This is the body of a small combat robot. From the floor midway between the wheels (x rearward, y right, z up), the axles lie at x ±40, z 19; each has a 12 x 10 x 24 mm gearmotor, front face at y ±27, and a bearing cap with a 25 mm flange at y ±29, a 14 mm pilot 1.7 deep and M2 screws 10 mm either side. A clamp over each motor seats at z 21.4, y ±11, on M2 screws 9.3 mm either side of the axle, and holds the motor between two 7 x 7 x 1.5 mm foam pads, one above and one below. A 52 x 36 board sits at z 17 on M2 screws 45 x 29 apart, a tray at z 32.6 with 2.2 mm screws through both sides (x 0, z 29) and front (y 20, z 28), and a cover at z 48 with M3 screws at x ±50 and, at y ±19.5, M4 at x 33 and M2 at x -58.5. A landing puts 200 N upward on a wheel at y 44; five are needed yearly.

Five a year will not pay for a mould, so the tub is printed in PETG, standing on its floor. The main overhangs slope at 45 degrees: the bevels under both ends and sides, the screw bosses, and the brackets for the front M2 screws. The rest are short bridges, so it needs no supports.

The box is 110 x 52 x 36 mm with 2 mm walls. The motors lie in two cross channels with 0.25 mm of play, so the channel walls take their torque. Round pads bring the walls out to y ±29 for the caps, and a 3 mm buttress stands behind each.

Each pad has a saddle, open below, that the cap's pilot presses up into. The window for the motor leaves its arc 9.5 mm wide, so a landing gives 200 / (9.5 x 1.7) = 12 MPa. All machine screws go into melted-in inserts, except the front M2 pair, whose nuts sit in pockets under the brackets.

The model, in FreeCAD:

```python
"""Tub."""

import math

import FreeCAD as App
import Part
from FreeCAD import Vector

SIDES = (-1, 1)  # left, right
WHEELBASE, TYRE_D = 80, 38
AXLE_Z = TYRE_D / 2
AXLES = (-WHEELBASE / 2, WHEELBASE / 2)
WHEELS = [(x, side) for x in AXLES for side in SIDES]
M2_CLEAR = 2.4
M2_INSERT, M3_INSERT, M4_INSERT, LID_INSERT_L, CLAMP_INSERT_L, CAP_INSERT_L = 3, 4, 5, 5, 3, 4
MOTOR_W, MOTOR_H, GEARBOX_L, CAN_L, MOTOR_Y = 12, 10, 9, 15, 27
TAIL_L = 1
MOTOR_PLAY = 0.25
TAIL_PLAY = 0.4
MOTOR_BACK = MOTOR_Y - GEARBOX_L - CAN_L
PAD_D = 26
PAD_Y = 29
CAP_SCREW_X = 10
SPIGOT_D = 14
SPIGOT_PLAY = 0.15
CRADLE_X, CRADLE_Z, CHANNEL_Z = 27.2, 21.4, AXLE_Z - MOTOR_H / 2 - MOTOR_PLAY  # each cradle runs from here to the end wall
CLAMP_Y = 11
CLAMP_SCREW_X = 9.3
MOTOR_PAD, MOTOR_PAD_SQUEEZE = (7, 7, 1.5), 0.45  # the clamp seats on the cradle and presses both pads 30%
LOWER_PAD_Z = AXLE_Z - MOTOR_H / 2 + MOTOR_PAD_SQUEEZE - MOTOR_PAD[2]
TUB_FRONT, TUB_REAR, TUB_W, TUB_Z, TUB_R, WALL = -54, 56, 52, 12, 5, 2
TUB_BEVEL = 4
NOSE_BEVEL = 7  # no deeper than leaves the front motors their floor
INNER_Y = TUB_W / 2 - WALL
BOSS_D, FORK_BOSS_D, BOSS_H, RIB_X, RIB_W, RIB_DEPTH = 8, 9, 9, 16, 2, 4
END_RIB_X, END_RIB_Y = 47, 5.7  # under the tray's ends
BUTTRESS_X, BUTTRESS_W, BUTTRESS_DEPTH = 32, 3, 8  # backs each bearing cap's pad
EAR_W, EAR_T, NUT_SLOT = 8, 2.5, 4.1  # under the cover's front edge, for each front M2 screw and its nut
STUD_Y = 20
STUD_Z = 28
SIDE_SCREW_Z = 29
LID_L = 122
LID_Z = 48
LID_SCREW_X = 50
FORK_X = -LID_L / 2
FORK_Y = 19.5
NECK_SCREW_X = 2.5
HANDLE_SCREW_X = 94
TRAY_Z = 32.6
POCKET_PLAY = 0.25
BOARD_Z = 17
BOARD_SCREWS = (45, 29)
LID_SCREWS = [(k * LID_SCREW_X, 0) for k in SIDES]
HANDLE_SCREWS = [(FORK_X + HANDLE_SCREW_X, side * FORK_Y) for side in SIDES]
CLAMP_SCREWS = [(x + k * CLAMP_SCREW_X, side * CLAMP_Y) for x, side in WHEELS for k in SIDES]
CAP_SCREWS = [(x + k * CAP_SCREW_X, side) for x, side in WHEELS for k in SIDES]
BOARD_POSTS = [(i * BOARD_SCREWS[0] / 2, k * BOARD_SCREWS[1] / 2) for i in SIDES for k in SIDES]
DOWN = Vector(0, 0, -1)


def block(x, y, z, length, width, height):
    """A box centred on (x, y) that stands on z."""
    return Part.makeBox(length, width, height, Vector(x - length / 2, y - width / 2, z))


def prism(points, direction):
    """A closed polygon, extruded."""
    points = [Vector(*p) for p in points]
    return Part.Face(Part.makePolygon(points + points[:1])).extrude(Vector(*direction))


def tub_form(inset):
    """The tub's outside, or the room that lies so far inside it."""
    front, rear, half, low = TUB_FRONT + inset, TUB_REAR - inset, TUB_W / 2 - inset, TUB_Z + inset
    bevel, nose = TUB_BEVEL - 0.6 * inset, NOSE_BEVEL - 0.6 * inset
    form = Part.makeBox(rear - front, 2 * half, LID_Z - low, Vector(front, -half, low))
    form = form.makeFillet(TUB_R - inset, [e for e in form.Edges if e.BoundBox.ZLength > 1])
    side_view = [(front, LID_Z), (front, low + nose), (front + nose, low), (rear - bevel, low), (rear, low + bevel), (rear, LID_Z)]
    form = form.common(prism([(x, -TUB_W, z) for x, z in side_view], (0, 2 * TUB_W, 0)))
    end_view = [(-half, LID_Z), (-half, low + bevel), (bevel - half, low), (half - bevel, low), (half, low + bevel), (half, LID_Z)]
    return form.common(prism([(-LID_L, y, z) for y, z in end_view], (2 * LID_L, 0, 0)))


def corbel(d, reach):
    """A screw boss hanging from z = 0, joined to the wall that lies at x = reach and sloped under at 45 degrees."""
    r, end = d / 2, reach + WALL / 2
    outline = Part.Wire([
        Part.makePolygon([Vector(0, r, 0), Vector(end, r, 0), Vector(end, -r, 0), Vector(0, -r, 0)]),
        Part.Arc(Vector(0, -r, 0), Vector(-r, 0, 0), Vector(0, r, 0)).toShape(),
    ])
    boss = Part.Face(outline).extrude(Vector(0, 0, -(BOSS_H + d + reach)))
    left, right = -d, reach + d
    slope = [(left, 0), (left, -BOSS_H - d / 4 - left), (right, -BOSS_H - d / 4 - right), (right, 0)]
    return boss.common(prism([(x, -d, z) for x, z in slope], (0, 2 * d, 0)))


def fork_ear():
    """A bracket hanging from z = 0 on the front wall: a plate on a gusset, with a pocket that keeps the nut from turning."""
    root = TUB_FRONT + WALL - 0.5
    gusset = [(root, 0), (FORK_X, 0), (FORK_X, -EAR_T), (root, FORK_X - root - EAR_T)]
    ear = prism([(x, -EAR_W / 2, z) for x, z in gusset], (0, EAR_W, 0))
    screw_x = FORK_X + NECK_SCREW_X
    flat, corner = NUT_SLOT / 2, NUT_SLOT / 2 / math.cos(math.radians(30))
    slot = [(-EAR_W, -flat), (corner / 2, -flat), (corner, 0), (corner / 2, flat), (-EAR_W, flat)]
    ear = ear.cut(prism([(screw_x + x, y, -EAR_T) for x, y in slot], (0, 0, -EAR_W)))
    return ear.cut(Part.makeCylinder(M2_CLEAR / 2, 2 * EAR_W, Vector(screw_x, 0, 1), DOWN))


outside, room = tub_form(0), tub_form(WALL)
front_boss, rear_boss = corbel(BOSS_D, -LID_SCREW_X - TUB_FRONT - WALL), corbel(BOSS_D, TUB_REAR - WALL - LID_SCREW_X)
fork_boss, ear = corbel(FORK_BOSS_D, INNER_Y - FORK_Y), fork_ear()
half, high = MOTOR_W / 2 + MOTOR_PLAY, MOTOR_H + 2 * MOTOR_PLAY
tub = outside.cut(room)

# motor cradles, buttresses, tray ribs and board posts
inner = [block(i * (CRADLE_X + WHEELBASE / 4), 0, TUB_Z, WHEELBASE / 2, TUB_W, CRADLE_Z - TUB_Z) for i in SIDES]
for i in SIDES:
    for side in SIDES:
        inner += [
            block(i * BUTTRESS_X, side * INNER_Y, TUB_Z, BUTTRESS_W, 2 * BUTTRESS_DEPTH, TRAY_Z - TUB_Z),
            block(i * RIB_X, side * INNER_Y, TUB_Z, RIB_W, 2 * RIB_DEPTH, TRAY_Z - TUB_Z),
            block(i * (END_RIB_X + RIB_DEPTH), side * END_RIB_Y, TUB_Z, 2 * RIB_DEPTH, RIB_W, TRAY_Z - TUB_Z),
        ]
inner += [Part.makeCylinder(M2_INSERT, BOARD_Z - TUB_Z, Vector(x, y, TUB_Z)) for x, y in BOARD_POSTS]
tub = tub.multiFuse(inner).common(outside).removeSplitter()

# a pad for each bearing cap
pads = []
for x, side in WHEELS:
    pads.append(Part.makeCylinder(PAD_D / 2, PAD_Y - INNER_Y, Vector(x, side * INNER_Y, AXLE_Z), Vector(0, side, 0)))
    pads.append(block(x, side * INNER_Y, TUB_Z, MOTOR_W + 2 * WALL, 6, TUB_BEVEL))
tub = tub.multiFuse(pads)
tub = tub.cut(block(0, 0, TUB_Z - PAD_D, 2 * LID_L, 2 * TUB_W, PAD_D)).removeSplitter()

# a channel for each pair of motors, its roof sloped to print, with a stop between their tails and a pocket under each can
channel = [(-half, 0), (half, 0), (half, high), (half - WALL, high + WALL), (WALL - half, high + WALL), (-half, high)]
tub = tub.cut([prism([(x + u, -MOTOR_Y, CHANNEL_Z + v) for u, v in channel], (0, 2 * MOTOR_Y, 0)) for x in AXLES])
tub = tub.multiFuse([block(x, 0, CHANNEL_Z, 4, 2 * (MOTOR_BACK - TAIL_L - TAIL_PLAY), high / 2 + 1.4) for x in AXLES])
tub = tub.removeSplitter()
tub = tub.cut([
    block(x, side * CLAMP_Y, LOWER_PAD_Z, MOTOR_PAD[0] + 2 * POCKET_PLAY, MOTOR_PAD[1] + 2 * POCKET_PLAY, MOTOR_PAD[2])
    for x, side in WHEELS
])

# a saddle for each cap's pilot, through which the motor passes
saddle_d, saddle_l = SPIGOT_D + SPIGOT_PLAY, PAD_Y - MOTOR_Y
for x, side in WHEELS:
    y = side * (MOTOR_Y + PAD_Y) / 2
    tub = tub.cut(Part.makeCylinder(saddle_d / 2, saddle_l, Vector(x, side * MOTOR_Y, AXLE_Z), Vector(0, side, 0)))
    tub = tub.cut(block(x, y, AXLE_Z - PAD_D, saddle_d, saddle_l, PAD_D))
    tub = tub.cut(block(x, y, AXLE_Z - high / 2, 2 * half, saddle_l, high))

hung = [ear.translated(Vector(0, side * FORK_Y, LID_Z)) for side in SIDES]
for (x, y), boss, turn in zip(LID_SCREWS + HANDLE_SCREWS, (front_boss, rear_boss, fork_boss, fork_boss), (180, 0, -90, 90)):
    place = App.Placement(Vector(x, y, LID_Z), App.Rotation(Vector(0, 0, 1), turn))
    hung.append(boss.transformed(place.toMatrix()))
tub = tub.multiFuse(hung).removeSplitter()

holes = []
for places, d in ((LID_SCREWS, M3_INSERT), (HANDLE_SCREWS, M4_INSERT)):
    holes += [Part.makeCylinder(d / 2, LID_INSERT_L + 1.5, Vector(x, y, LID_Z), DOWN) for x, y in places]
for places, z in ((CLAMP_SCREWS, CRADLE_Z), (BOARD_POSTS, BOARD_Z)):
    holes += [Part.makeCylinder(M2_INSERT / 2, CLAMP_INSERT_L + 1, Vector(x, y, z), DOWN) for x, y in places]
for x, side in CAP_SCREWS:
    holes.append(Part.makeCylinder(M2_INSERT / 2, CAP_INSERT_L + 2, Vector(x, side * PAD_Y, AXLE_Z), Vector(0, -side, 0)))
holes.append(Part.makeCylinder(M2_CLEAR / 2, TUB_W, Vector(0, -TUB_W / 2, SIDE_SCREW_Z), Vector(0, 1, 0)))
holes.append(Part.makeCylinder(M2_CLEAR / 2, WALL + 0.5, Vector(TUB_FRONT, STUD_Y, STUD_Z), Vector(1, 0, 0)))
tub = tub.cut(holes).removeSplitter()

result = tub
Part.show(result)
```
